People work beside this robot arm and will bump into its wrist joints, so the lid over each joint's electronics must be smooth and light, and keep out dust and splashes. The origin is on the joint axis z, with x toward the side port. The housing's flat rim crosses the axis at z = 23 and rises 22° toward x. In its own plane the rim's edge lies 41.5 mm back, about 44 mm forward and 38.5 mm to each side. A foam seal on it wants the lid's foot 1.3 mm off the rim. Three posts with M3 threads, 30 mm from the axis at 60°, 180° and 300°, end at z = 44.6. Inside, a wire post near the axis reaches z = 45, with wires about it. We need 9,000 a year, and service removes the lid often.

A closed, rounded shell at 9,000 a year is a moulding. Polypropylene is tough and light, and 2 mm of wall is enough, since the lid carries only knocks.

The wall leans inward from the egg-shaped foot and rolls over into a flat crown at z = 55, which clears the wires and leaves no sharp edge between wall and crown. The lid rests on the three posts, so the seal's squeeze doesn't depend on how hard the screws are turned. Each screw sits in a 6.6 mm wide pocket with a 2 mm floor. The pocket runs out through the side and widens upward, so the mould opens straight without slides.

A lip 3 mm high stands about 0.85 mm proud of the housing's rim, 0.65 mm of the lid's wall, and widens the foot over the foam. The gate has its own small pad at the back of the foot. The back also carries a raised panel and a rib.

The roll from wall to crown alone wouldn't make the lid smooth enough to bump into: a hand would still meet the edges of the pockets, the lip, the gate's pad, the panel and the rib. So the pockets' rims, the lip's two outer edges and the rib, which stands about 1 mm off the wall above the panel, have a radius of 0.5 mm. The panel and the gate's pad stand out less, and have one of 0.2 mm.

The lip's lower radius still leaves the foot at least 1.9 mm flat on the foam, and the mould parts near the top of that radius. Round each pocket's floor runs a radius of 0.3 mm, so that the rim's rounding meets no corner; it leaves 6 mm of flat for the 5.7 mm head of an M3 button screw.

CAD program (build123d, mm):

```python
"""Small cap."""

import math
from functools import cache
from build123d import *

CLEAR = {2: 2.4, 2.5: 2.9, 3: 3.4, 4: 4.5, 5: 5.5, 6: 6.6}


class Joint:
    """What both sizes share, and what follows from a size's own numbers."""
    wall = 4.2
    cap_wall, cap_lip, cap_pocket_d, cap_round = 2, 3, 6.6, 0.5
    gasket_t, gasket_w, gasket_squeeze = 2, 3.2, 0.7  # self-adhesive foam: spacers, board and cap stray by 0.3 together
    ring_t, ring_slit = 0.5, 0.5
    band_t, band_stretch, band_squeeze, band_room = 2, 0.8, 0.4, 4.3
    spacer_h, board_t = 20, 1.6
    star_lift, star_t, star_arms = 6, 1.5, 4
    shim_t, end_play, washer_h = 0.2, 0.08, 0.6  # the shim over the rear bearing is picked for this end play
    way_floor, notch_w = -9, 9  # wire ways

    def __init__(j):
        j.flange_top = j.flange_t - j.out
        j.plate_screw = j.screw + 1
        j.step_z = j.flange_top - j.land
        j.pilot_z = -j.out - j.pilot_h
        j.web_z = j.pilot_z + j.screw + 1
        j.recess = j.pilot_h + 0.7
        j.spigot_d = 2 * j.r - 4
        j.ring_z = j.gear_z0 + j.spline_h
        j.front_z = j.gear_z1 + j.seal_w + 1
        j.hub_top = j.front_z + j.bearing_w
        j.stack_z0 = j.hub_top + 1
        j.stack_z1 = j.stack_z0 + j.stack
        j.rear_z = j.stack_z1 + j.winding_h + 1.5
        j.shim_z = j.rear_z + j.bearing_w
        j.lip_z = j.shim_z + j.shim_t + j.washer_h
        j.lip_top = j.lip_z + 1.1
        j.track_d = j.shaft_d - 1
        j.star_z = j.plate_top + j.star_lift
        j.star_bore = j.tail_d  # held by its wave spring alone, so that it slips when the pin catches it at speed
        j.clip_z = j.star_z + j.star_t + j.wave_h
        j.clip_top = j.clip_z + j.clip_t
        j.board_z = j.plate_top + j.spacer_h
        j.board_top = j.board_z + j.board_t
        j.disc_z = j.board_z - 5.5
        j.magnet_z = j.board_z - 4
        j.tube_top = j.board_top + 1.4
        j.neck_d = j.tube_d - 0.3
        j.magnet_bore, j.magnet_d = j.tube_d + 3, j.tube_d + 10
        j.journal_d = j.tube_d + 5
        j.bush_d = j.journal_d + 2
        j.bush_key = polar(j.bush_d / 2 - 0.1, j.key_angle)
        j.cam_z = j.gear_z0 + 0.8
        j.shaft_z0 = j.cam_z + 3.5
        j.cam_top = j.gear_z1 - 6
        j.port_angles = [side + a for side in (90, 270) for a in j.port_fan]


class Small(Joint):
    """Axes 4 to 6."""
    name = "Small"
    r, port_r, out, side = 38.5, 37.5, 48.5, 46.15
    rim_z, slant, flare_up, flare_down = 23, 22, 50, 42.5
    top, top_tilt, crown_r, corner_r = 55, 0, 22, 37
    cap_pads = ((46, 31, 0.3, 0.5, 0.2), (10, 41, 0.5, 1, 0.5))  # the panel and the rib on its back: wide, top, proud at the foot, more above, and the edges' radius
    flange_t, land, skirt_z, shoulder_z = 2.5, 0.8, -42.5, -41
    screw, port_pcd, port_fan, port_screw_l = 3, 64, (-54, -18, 18, 54), 10
    post_r, posts = 30, {60: 13, 180: 13, 300: 13}
    pilot_d, pilot_h, keyhole_d, twist = 54, 6, 7.4, 10
    lock_z, lock_in, lock_screw_l = 3.2, 2.5, 12
    gear_size, gear_d, gear_z0, gear_z1, flex_d = 14, 70, -45.5, -22, 36
    gear_pcd, gear_screws, gear_screw_l = 64, 8, 22
    spline_d, spline_h, spline_pcd, spline_screw_l = 50, 7, 44, 10
    bearing, shaft_d, bearing_d, bearing_w, race_d, seal_d, seal_w = 6803, 17, 26, 5, 19.9, 22, 3
    stator_d, gap_d, stack, winding_h, hub_d, rotor_bore = 52, 30, 14, 4, 31, 20
    shaft_bore, cam_bore, cam_flats, tail_d, tube_d, tube_bore, tube_seal_d = 12.5, 15, 14.2, 15, 12, 10, 19
    seat_z, plate_top, plate_d, plate_screws, plate_screw_l = 4, 10, 67, (35, 155, 275), 12
    pockets, pocket_r, pocket_w, pocket_z = ((50, 95), (170, 260), (290, 328)), 31.2, 4.4, -9
    pin_r, pin_angle, star_r, lead_angle, way_w, way_top, plug_way = 29.5, 112, 26.8, 228, 18, 21, 36.2
    board_d, board_flat, disc_d, key_angle, tie_z = 67, 26, 40, 180, 43
    sockets = ((14, -2, 90), (0, 20, 0))  # the first pin of each bus socket, and the way its rows run
    shim_bore, preload = 21, 50  # N on the bearings; the gear thrusts with up to 40 either way
    star_arm = (6, 4.4, 2)  # caught at full speed it takes 0.06 J with 890 MPa
    pin_seat = 4  # the pin runs in the plate itself
    wave_kind, wave_force, wave_h = "wave washer", 110, 0.6  # the star slips at 0.3 N m, 31 at the joint
    clip_d, clip_t, clip_w, bundle_d = 14.3, 1, 1.15, 2.6  # groove to DIN 471, 1.1 H13
    bus_pins = [*["+48V"] * 2, *["GND"] * 2, "RS485_A", "RS485_B"]
    rated, peak, rated_amps, peak_amps = 11, 28, 1.8, 4.5  # the gear passes 77 %


SMALL = Small()


def polar(r, angle):
    return r * math.cos(math.radians(angle)), r * math.sin(math.radians(angle))


def on_circle(d, angles):
    return [polar(d / 2, a) for a in angles]


def top_face(z):
    return Plane.XY.offset(z)


def rod(d, z0, z1, mode=Mode.ADD):
    with Locations((0, 0, (z0 + z1) / 2)):
        Cylinder(d / 2, abs(z1 - z0), mode=mode)


def closed_spline(points):
    return Wire([Edge.make_spline(points, periodic=True, parameters=list(range(len(points) + 1)))])


def rim_plane(j):
    return Plane(Pos(0, 0, j.rim_z) * Rot(0, -j.slant, 0))


def neck(j):
    """The blend that leaves the barrel along an oval and runs out round at the side port."""
    r, rings = j.r - 0.3, [[] for _ in range(6)]
    for k in range(48):
        across, up = polar(1, 90 + 7.5 * k)
        foot = Vector(*polar(r, 86 * across), up * (j.flare_up if up > 0 else j.flare_down))
        outward = Vector(0, foot.Y, foot.Z).normalized()
        mouth = outward * j.port_r + Vector(j.side, 0, 0)
        crease = Vector(math.sqrt(r ** 2 - mouth.Y ** 2), mouth.Y, mouth.Z)
        along = (Vector(foot.Y * outward.Y / foot.X, 0, 0) - outward).normalized()
        blend = Edge.make_bezier(foot, foot + along * 0.7 * (crease - foot).length, mouth + (crease - mouth) * 0.7, mouth)
        for i, points in enumerate(rings):
            points.append(blend @ (i / 5))
    root = closed_spline([Vector(-5, 0.8 * p.Y, p.Z) for p in rings[0]])
    wires = [closed_spline(points) for points in rings]
    return Solid(Shell([Face(root), *Shell.make_loft([root, wires[0]]).faces(), *Shell.make_loft(wires).faces(), Face(wires[-1])]))


@cache
def housing_skin(j, stock=0):
    with BuildPart() as skin:
        rod(2 * j.r, -2 * j.r, 2 * j.r)
        add(neck(j))
        split(bisect_by=rim_plane(j).offset(stock), keep=Keep.BOTTOM)
        split(bisect_by=top_face(j.skirt_z - stock), keep=Keep.TOP)
    return skin.part


@cache
def rim_points(j):
    """Points at even angles round the housing's egg-shaped rim."""
    rim = housing_skin(j).faces().filter_by(GeomType.PLANE).sort_by(Axis.Z)[-1]
    fine = [edge.position_at(k / 150) for edge in rim.edges() for k in range(150)]
    fine.sort(key=lambda p: math.atan2(p.Y, p.X))
    points = []
    for x, y in on_circle(2, range(0, 360, 10)):
        aside = [p.Y * x - p.X * y for p in fine]
        k = next(k for k, p in enumerate(fine) if aside[k - 1] <= 0 < aside[k] and p.X * x + p.Y * y > 0)
        points.append(fine[k] + (fine[k - 1] - fine[k]) * (aside[k] / (aside[k] - aside[k - 1])))
    return points


def rim_outline(j, proud, lift):
    origin = rim_plane(j).origin
    return [p + (p - origin).normalized() * proud + Vector(0, 0, lift) for p in rim_points(j)]


def cap_lift(j):
    return (j.gasket_t - j.gasket_squeeze) / math.cos(math.radians(j.slant))


@cache
def cap_dome(j, inset, drop=0, bulge=0):
    """The cap's outside, or a surface so far inside it: a leaning wall that rolls over into a flat crown."""
    rings, rise = [[] for _ in range(17)], math.tan(math.radians(j.top_tilt))
    for k, foot in enumerate(rim_outline(j, 0.2 - inset, cap_lift(j) - drop)):
        corner, crown = (Vector(x, y, j.top - inset + x * rise) for x, y in (polar(j.corner_r - inset + bulge, 10 * k), polar(j.crown_r, 10 * k)))
        poles = [foot, foot + (corner - foot) * 0.9, crown + (corner - crown) * 0.9, crown]
        for i, points in enumerate(rings):
            t = i / 16
            points.append(sum((p * (math.comb(3, n) * t ** n * (1 - t) ** (3 - n)) for n, p in enumerate(poles)), Vector()))
    return Solid.make_loft([closed_spline(points) for points in rings])


def cap_seats(j):
    """Where the cap rests on its spacers."""
    return [Rot(0, 0, a) * Pos(j.post_r, 0, j.board_top + h) for a, h in j.posts.items()]


def cap_scallop(width):
    """A screw's pocket, which runs out through the cap's side."""
    with BuildPart() as scallop:
        with BuildSketch():
            SlotCenterPoint((8, 0), (0, 0), width)
        extrude(amount=14, taper=-4)
        fillet(scallop.edges().group_by(Axis.Z)[0], 0.3)  # clear of the screw's head
    return scallop.part


def cap_gate(j):
    return rim_outline(j, 1.1, cap_lift(j))[18]


def rounded(before, corner, after, r):
    """Points on the arc that rounds a corner."""
    a, b = (before - corner).normalized(), (after - corner).normalized()
    half = math.acos(a.dot(b)) / 2
    reach = r / math.tan(half)
    arc = Edge.make_three_point_arc(corner + a * reach, corner + (a + b).normalized() * (r / math.sin(half) - r), corner + b * reach)
    return [arc @ (k / 6) for k in range(7)]


def cap_foot(j):
    """The lip over the gasket. Its two outer edges are rounded, in six narrow strips each."""
    levels = ((-2.5, 0), (0.9, 0), (0.6, j.cap_lip), (-2.5, j.cap_lip + 2))
    outlines = [rim_outline(j, proud, cap_lift(j) + z) for proud, z in levels]
    lines = [[*rounded(a, b, c, j.cap_round), *rounded(b, c, d, j.cap_round), d] for a, b, c, d in zip(*outlines)]
    return Solid.make_loft([closed_spline(list(points)) for points in zip(*lines)], ruled=True)


@cache
def cap_outside(j):
    with BuildPart() as outside:
        add(cap_dome(j, 0, -1))
        with Locations(*cap_seats(j)), Locations((0, 0, j.cap_wall)):
            add(cap_scallop(j.cap_pocket_d), mode=Mode.SUBTRACT)
        wall = outside.faces().filter_by(GeomType.BSPLINE)[0]
        fillet([edge for rim in wall.inner_wires() for edge in rim.edges()], j.cap_round)  # the pockets' rims
        add(cap_foot(j))
        with BuildPart() as gate_pad:  # it starts above the foot's radius
            with Locations(cap_gate(j)):
                Box(1.5, 4.4, 3.6, align=(Align.MIN, Align.CENTER, Align.CENTER))
            split(bisect_by=rim_plane(j).offset(j.gasket_t - j.gasket_squeeze + j.cap_round), keep=Keep.TOP)
            fillet(gate_pad.edges(), 0.2)
        for width, top, proud, bulge, edge_r in j.cap_pads:
            with BuildPart() as pad:
                add(cap_dome(j, -proud, -1, bulge))
                with BuildSketch(Plane.YZ.offset(-j.crown_r)) as outline:
                    Trapezoid(width, top, 88, align=(Align.CENTER, Align.MIN))
                    fillet(outline.vertices().group_by(Axis.Y)[-1], 2)
                extrude(amount=-j.r, mode=Mode.INTERSECT)
                front = pad.faces().filter_by(GeomType.BSPLINE)[0]
                fillet(front.edges().sort_by(Axis.Z)[1:], edge_r)  # the lowest edge lies inside the lip
    return outside.part


@cache
def cap_inside(j):
    with BuildPart() as inside:
        add(cap_dome(j, j.cap_wall, 1))
        with Locations(*cap_seats(j)):
            add(cap_scallop(j.cap_pocket_d + 3), mode=Mode.SUBTRACT)
            rod(CLEAR[3], -3, j.cap_wall)
    return inside.part


j = SMALL

with BuildPart() as moulding:
    add(cap_outside(j))
    add(cap_inside(j), mode=Mode.SUBTRACT)

result = moulding.part
```
